Top surface of the left wing of a survey drone, 120 a year.

X runs outboard from the aircraft's centre, Y aft from the trailing edge, Z up from the chord plane.
- The panel runs from X 176 to 1,618. The chord goes from 365 to 260 mm and the thickness from 55 to 31, with 2.5 % camber. The trailing edge is straight and 1.7 mm thick in all.
- It meets the lower skin on the chord plane, and a fuselage fairing and a wing tip at its ends.
- An aileron lies between X 902 and 1,604. Its hinge is at Y -55 and its nose radius is 7 mm.
- Two 20 mm washers come through at X 583, Y -259 and -68.

Ribs, two spars, a spar tube and poured foam support it from inside. The spars stand at 19 and 65 % of the chord. The foam fills the wing as far out as X 899, and from X 972 to 1,395 only the space between the spars; elsewhere there is none. The air load averages 1.2 kPa. Sun, showers and rough handling are normal.

The tube carries the bending, so the skin has to hold the aerofoil, take knocks and be cheap. I form it from polycarbonate sheet in a female mould, which makes the outer face true to shape, and then rout the edges and openings. It is painted against the sun.

At 1.2 kPa the foam, ribs and spars behind it do most of the stiffening. The largest field without foam, 206 x 120 mm next to the wing tip, is curved to a radius of about 480 mm. The air load pulls it with 0.0012 x 480 / 0.8 = 0.7 MPa and lifts it about 0.2 mm, so 0.8 mm is enough.

The joint with the lower skin is at the chord plane, so neither piece has an undercut at the nose. I leave 0.09 mm there for the seam and 0.2 mm at each end of the panel.

Over the aileron the skin stops at Y -61.5, half a millimetre behind the foremost point of the aileron's nose. That covers most of the gap and still leaves about 4 mm of height for the wing to bend before they touch. The washer openings are 21 mm, so the bolts clamp the structure and not the skin.

CAD program (build123d, mm):

```python
"""Port wing upper skin."""

import math
from bisect import bisect
from functools import cache
from build123d import *

SKIN = 0.8
EDGE = 0.85  # half the thickness of a trailing edge
FLAP, FLAP_R = 55, 7  # control surfaces: hinge to trailing edge, nose radius
COVE = FLAP + 6.5  # where the skins end ahead of a control surface; the panel may bend 4 before they touch
WEDGE_LENGTH = 66  # the flat faces ahead of a trailing edge
WING = dict(root=(176, 365, 55), tip=(1618, 260, 31), camber=0.025, flap=(902, 1604))  # X, chord, thickness
TAIL = dict(root=(67, 261, 31), tip=(500, 179, 22), camber=0, flap=(130, 486))
PANELS = {"wing": WING, "tail": TAIL}
WING_AT, INCIDENCE = (0, 878, 344), 2
BOOM_AT, CANT = (582, 645, 311), 5
RIB = 3
SPAR_RIBS = {"wing": (1, 10), "tail": (2, 4)}  # the first and last rib that each passes through
SPARS = {"front": (0.19, 3), "rear": (0.65, 3)}  # part of the chord, thickness
TUBE = 25
BOLT_X = BOOM_AT[0] + TUBE / 2 * math.sin(math.radians(CANT))
BOOM_BOLTS = {"front": (620, 55), "rear": (810, 30)}  # y, length
BOOM_WASHER = (20, 6.4, 2)  # under each bolt's head, over post and rib: diameter, bore, thickness
ROOT_RIB = 6
BOOM_RIB = 22
SERVO_BAY = 67
CHEEK, INNER_CHEEK, OUTER_CHEEK = 4, 8, 3  # aluminium ribs that pass the wing's bending from spar tube to sleeve, and back the boom's posts
BRACKET = (41, 8, 2)
RIBS = {  # inboard face and thickness
    "wing": [(WING["root"][0], ROOT_RIB), (310, CHEEK), (440, RIB), (BOLT_X - BOOM_RIB / 2 - INNER_CHEEK, INNER_CHEEK), (BOLT_X - BOOM_RIB / 2, BOOM_RIB), (BOLT_X + BOOM_RIB / 2, OUTER_CHEEK),
             (740, RIB), (WING["flap"][0] - RIB, RIB), (WING["flap"][0] + SERVO_BAY, RIB), (sum(WING["flap"]) / 2 + BRACKET[2] / 2, RIB), (1395, RIB), (WING["flap"][1], RIB)],
    "tail": [(TAIL["root"][0], ROOT_RIB), (TAIL["flap"][0] - RIB, RIB), (TAIL["flap"][0] + SERVO_BAY, RIB), (340, RIB), (TAIL["flap"][1], RIB)]}
POUR_D, POUR_Y, VENT_D, VENT_AT = 8, {"wing": -168, "tail": -95}, 4, (0.1, -30, 10)  # in the lower skins; vents: part of the chord, Y at the trailing edge, from the spars in the outer wing
PLUG = (36, 16, 24, 12)  # at wing root and boom: width, height, length of each half, engagement
PLUG_FLANGE = 3
POST_FLANGE = 20
POST_PILOT = (13, PLUG[3])
SADDLE_Z = 330
BOLT_TIP = 328
SERVO_Y = {"wing": -154, "tail": -135}
COVER = (58, 78, 2.5)


def spline(xs, ys):
    """The natural cubic spline through the points, as a function."""
    h = [b - a for a, b in zip(xs, xs[1:])]
    gain, bend = [0] * len(xs), [0] * len(xs)
    for i in range(1, len(h)):
        pivot = 2 * (h[i - 1] + h[i]) - h[i - 1] * gain[i - 1]
        gain[i] = h[i] / pivot
        bend[i] = (6 * ((ys[i + 1] - ys[i]) / h[i] - (ys[i] - ys[i - 1]) / h[i - 1]) - h[i - 1] * bend[i - 1]) / pivot
    for i in range(len(h) - 1, 0, -1):
        bend[i] -= gain[i] * bend[i + 1]

    def value(x):
        i = min(max(bisect(xs, x) - 1, 0), len(h) - 1)
        b = (x - xs[i]) / h[i]
        a = 1 - b
        return a * ys[i] + b * ys[i + 1] + ((a**3 - a) * bend[i] + (b**3 - b) * bend[i + 1]) * h[i] ** 2 / 6

    return value


def hermite(x, a, b):
    """The cubic from a to b, each (x, value, slope)."""
    h = b[0] - a[0]
    t = (x - a[0]) / h
    return (1 - t) ** 2 * ((1 + 2 * t) * a[1] + t * h * a[2]) + t * t * ((3 - 2 * t) * b[1] + (t - 1) * h * b[2])


def steps(a, b, count):
    return [a + (b - a) * k / count for k in range(count + 1)]


def block(x0, x1, y0, y1, z0, z1):
    return Solid.make_box(x1 - x0, y1 - y0, z1 - z0, Plane((x0, y0, z0)))


def point(place, *xyz):
    return (place * Pos(*xyz)).position


WEDGE = (FLAP_R - EDGE) / FLAP
WING_PLACE = Pos(WING_AT) * Rot(X=-INCIDENCE)
CURVED, STRAIGHT = 19, 4  # points of each face on the curved part and on the wedge
NOSE = CURVED + STRAIGHT


def panel_size(name, x):
    """Chord and thickness at X."""
    root, tip = PANELS[name]["root"], PANELS[name]["tip"]
    return [a + (b - a) * (x - root[0]) / (tip[0] - root[0]) for a, b in zip(root[1:], tip[1:])]


def stations(chord):
    """Distances from the leading edge, close at the nose."""
    return [(chord - WEDGE_LENGTH) * (1 - math.cos(t)) / 1.5 for t in steps(0, 2 * math.pi / 3, CURVED)] + steps(chord - WEDGE_LENGTH, chord, STRAIGHT)[1:]


def foil_point(chord, thick, camber, d, face):
    """Y and Z of the upper (1) or lower (-1) face: a NACA nose that runs into the control surface's wedge."""
    u, wedge, slope = d / chord, chord - WEDGE_LENGTH, 2.4 * camber
    if d >= wedge:
        return d - chord, slope * (chord - d) + face * (EDGE + WEDGE * (chord - d))
    half = 5 * thick * (0.2969 * u**0.5 - 0.126 * u - 0.3516 * u**2 + 0.2843 * u**3 - 0.1015 * u**4) if u < 0.3 else hermite(d, (0.3 * chord, thick / 2, 0), (wedge, EDGE + WEDGE * WEDGE_LENGTH, -WEDGE))
    mean = camber * chord * (5 * u - 6.25 * u * u) if u < 0.4 else hermite(d, (0.4 * chord, camber * chord, 0), (wedge, slope * WEDGE_LENGTH, -slope))
    return d - chord, mean + face * half


def inset(outline, depth):
    """An aerofoil's points (Y, Z), moved in by depth."""
    out = []
    for k, (y, z) in enumerate(outline):
        a, b = outline[max(k - 1, 0)], outline[min(k + 1, len(outline) - 1)]
        dy, dz = (0, -1) if k == NOSE else (b[0] - a[0], b[1] - a[1])
        out.append((y - depth * dz / math.hypot(dy, dz), z + depth * dy / math.hypot(dy, dz)))
    return out


@cache
def foil(name, x, depth=0):
    """A panel's section at X, depth under its skin: from the trailing edge over the top and back underneath."""
    camber, ends = PANELS[name]["camber"], []
    for at, chord, thick in (PANELS[name]["root"], PANELS[name]["tip"]):
        outline = [foil_point(chord, thick, camber, d, 1) for d in stations(chord)[::-1]] + [foil_point(chord, thick, camber, d, -1) for d in stations(chord)[1:]]
        ends.append((at, inset(outline, depth)))
    t = (x - ends[0][0]) / (ends[1][0] - ends[0][0])
    outline = [(a[0] + (b[0] - a[0]) * t, a[1] + (b[1] - a[1]) * t) for a, b in zip(ends[0][1], ends[1][1])]
    return thinned(outline)


def thinned(outline, least=0.05):
    """Ends an inset aerofoil where its faces come within least of each other."""
    top, bottom = (spline(*zip(*run[1:])) for run in (outline[NOSE::-1], outline[NOSE:]))
    first, last = outline[NOSE - 4][0], outline[0][0]
    while top(last) - bottom(last) < least:
        last -= 0.5
    if last == outline[0][0]:
        return outline
    squeeze = lambda y: first + (y - first) * (last - first) / (outline[0][0] - first)
    return [(y, z) if abs(k - NOSE) <= 4 else (squeeze(y), (top if k < NOSE else bottom)(squeeze(y))) for k, (y, z) in enumerate(outline)]


def foil_z(name, x, y, face, depth=0):
    """Height of the upper (1) or lower (-1) face, or of the middle (0)."""
    if not face:
        return (foil_z(name, x, y, 1) + foil_z(name, x, y, -1)) / 2
    return spline(*zip(*foil(name, x, depth)[NOSE::-face][1:]))(y)


def panel_wire(points):
    """A curved nose and a straight wedge."""
    nose = points[STRAIGHT:-STRAIGHT]
    return Wire([Edge.make_spline(nose, parameters=list(range(len(nose)))), *Wire.make_polygon([nose[-1], points[-1], points[0], nose[0]], close=False).edges()])


@cache
def panel(name, depth=0, past=10, bays=1):
    """A wing or tail panel as a solid, depth under its skin, running past both ends; lofted through a section at each end of so many bays."""
    root, tip = ([Vector(x, y, z) for y, z in foil(name, x, depth)] for x in (PANELS[name]["root"][0] - past, PANELS[name]["tip"][0] + past))
    return Solid.make_loft([panel_wire([a + (b - a) * t for a, b in zip(root, tip)]) for t in steps(0, 1, bays)], ruled=bays == 1)


def bay_rib(name):
    """The rib inboard of a servo's bay."""
    return [x for x, _ in RIBS[name]].index(PANELS[name]["flap"][0] - RIB)


def foamed_bays(name):
    """From and to in X, for each bay that is poured, as far as the spar tube runs: in a wing all but the servo's, in a tail panel those beyond it."""
    ribs, servo = RIBS[name], bay_rib(name)
    bays = [(sum(ribs[k]), ribs[k + 1][0]) for k in range(SPAR_RIBS[name][1]) if k > servo or (name == "wing" and k < servo)]
    return [(a, b) for a, b in bays if b - a > RIB]


def spar_y(which, x):
    return (SPARS[which][0] - 1) * panel_size("wing", x)[0]


def post_size(which):
    """Heights of a boom post's top and of the shoulder on which the wing rests."""
    y, length = BOOM_BOLTS[which]
    local = y - WING_AT[1]
    return BOLT_TIP + length - BOOM_WASHER[2], max(round(point(WING_PLACE, 0, local, foil_z("wing", BOLT_X, local, -1)).Z + 3), SADDLE_Z + POST_PILOT[1] + 4)


def in_wing(y, z):
    """Y and Z in the wing's frame of a point over the boom."""
    return tuple(point(WING_PLACE.inverse(), BOLT_X, y, z))[1:]


BOOM_PLUG_Y = sum(y for y, _ in BOOM_BOLTS.values()) / 2
BOOM_JOINT_Z = SADDLE_Z + PLUG_FLANGE  # where a boom's plug meets its socket
HALF_GAP = 0.09  # each half stops this short of its parting
END_GAP = 0.2  # and of a field joint


def foam_holes(name):
    """X, Y and diameter of each bay's pour hole and vents."""
    holes = []
    for x in ((a + b) / 2 for a, b in foamed_bays(name)):
        vents = [(VENT_AT[0] - 1) * panel_size(name, x)[0], *[VENT_AT[1]] * (name == "wing")]
        if x > WING["flap"][0]:
            vents = [spar_y("front", x) + VENT_AT[2], spar_y("rear", x) - VENT_AT[2]]
        holes += [(x, POUR_Y[name], POUR_D), *((x, y, VENT_D) for y in vents)]
    return holes


def skin_openings(name, face):
    """What is routed out of a port panel's upper (1) or lower (-1) skin: X, Y, width, length, corner radius."""
    inner, outer = PANELS[name]["flap"]
    openings = [((inner + outer) / 2, 0, outer - inner, 2 * COVE, 1.5)]
    if face < 0:
        openings.append((inner + SERVO_BAY / 2, SERVO_Y[name], COVER[0] + 1, COVER[1] + 1, 4.5))
        openings += [(x, y, d, d, d / 2) for x, y, d in foam_holes(name)]
    if name == "wing":
        d = BOOM_WASHER[0] + 1 if face > 0 else POST_FLANGE + 1
        openings += [(BOLT_X, in_wing(y, post_size(which)[face < 0])[0], d, d, d / 2) for which, (y, _) in BOOM_BOLTS.items()]
        if face < 0:
            openings.append((BOLT_X, in_wing(BOOM_PLUG_Y, BOOM_JOINT_Z)[0], PLUG[1] + 2, PLUG[0] + 24, 1.5))
    return openings


def cut_openings(openings, reach):
    """Rounded windows through the piece being built, along Z."""
    with BuildSketch() as windows:
        for x, y, width, length, r in openings:
            with Locations((x, y)):
                Circle(r) if width == length == 2 * r else RectangleRounded(width, length, r)
    return extrude(windows.sketch, amount=reach, both=True, mode=Mode.PRIVATE)


@cache
def panel_skin(name, face):
    bays = len(foamed_bays(name)) if face < 0 and name == "wing" else 1
    with BuildPart() as skin:
        add(panel(name, 0, 10, bays))
        add(block(PANELS[name]["root"][0] + END_GAP, PANELS[name]["tip"][0] - END_GAP, -400, 10, *sorted((face * HALF_GAP, face * 50))), mode=Mode.INTERSECT)
        add(panel(name, SKIN, 20, bays), mode=Mode.SUBTRACT)
        add(cut_openings(skin_openings(name, face), 50), mode=Mode.SUBTRACT)
    return skin.part


name = "wing"
face = 1
side = 1
shape = panel_skin(name, face)
side = side

result = shape if side > 0 else mirror(shape, Plane.YZ, mode=Mode.PRIVATE)
```
